Seal the lid of an underwater motor housing. The lid has a groove 5.2 mm wide and 3 mm deep. Its centreline is a rectangle of 269.2 × 99.2 mm with 10 mm corner radii, and the housing's flat flange closes it completely. Screws pull the two plastic faces into contact every 48 mm along the long sides and 78 mm apart on the ends.

Chlorinated pool water stands outside the loop at up to 0.5 bar, with air inside. The water is never hot, but the housing may lie in the sun between uses. The seal must stay in place while the lid is raised from below, and a dealer will open and close it a few times in its life. One per robot: 15,000 a year.

A round 4 mm cord suits this groove. The closed lid squeezes it by 1 mm, or 25%, enough to take up small waves in two moulded faces. Its section of 12.6 mm² fills 81% of the groove's 15.6 mm², so the rubber has somewhere to go and can't hold the faces apart.

The ring is made slightly small and stretches round the groove's inner wall. That keeps it in place during assembly, and it is also where the water will press it. Moulded rubber of this size can vary by 0.5% or more, so if the loop were only 0.1% short, some would lie loose. The cord's centreline is therefore 265.3 × 97 mm, with 9.3 mm corner radii, which makes the loop 7 mm, or 1%, shorter than its 716 mm path round that wall.

I use EPDM because it stands chlorinated water and keeps its spring. Cord cut to length would need a glued joint, a likely leak, so the loop is pressed and cured in one piece. The mould parts round the middle of the cord's height, which puts the flash on its sides and leaves the upper and lower sealing bands clean.

CAD program (FreeCAD, mm):

```python
"""Lid gasket. It is stretched round the inner wall of its groove, where the water presses it."""

import math
import FreeCAD as App
import Part
from FreeCAD import Vector

BOX_HALF = (134, 49)
GASKET_D = 4
GROOVE_W = 5.2
GASKET_FREE = 0.99    # the loop's moulded length, as a share of its path round the inner wall


def four(u, v):
    return [(u, v), (-u, v), (-u, -v), (u, -v)]


def outline(half_u, half_v, r, inset=0.0):
    """A wire round an oblong with rounded corners, counter-clockwise, moved inward by inset."""
    r = r - inset
    bends = []
    for k, (u, v) in enumerate(four(half_u - inset - r, half_v - inset - r)):
        angles = [math.radians(90 * k + a) for a in (0, 45, 90)]
        bends.append([Vector(u + r * math.cos(a), v + r * math.sin(a), 0) for a in angles])
    edges = []
    for k, (start, middle, end) in enumerate(bends):
        edges.append(Part.LineSegment(bends[k - 1][2], start).toShape())
        edges.append(Part.Arc(start, middle, end).toShape())
    return Part.Wire(edges)


GASKET_LINE = (BOX_HALF[0] + 0.6, BOX_HALF[1] + 0.6, 10)

free_line = [GASKET_FREE * size for size in GASKET_LINE]
line = outline(*free_line, inset=GASKET_FREE * (GROOVE_W - GASKET_D) / 2)

# the round section stands at the start of the first straight, which runs along +y
start = line.Edges[0].Vertexes[0].Point
section = Part.Wire([Part.Circle(start, Vector(0, 1, 0), GASKET_D / 2).toShape()])

result = line.makePipeShell([section], True, False)
Part.show(result)
```
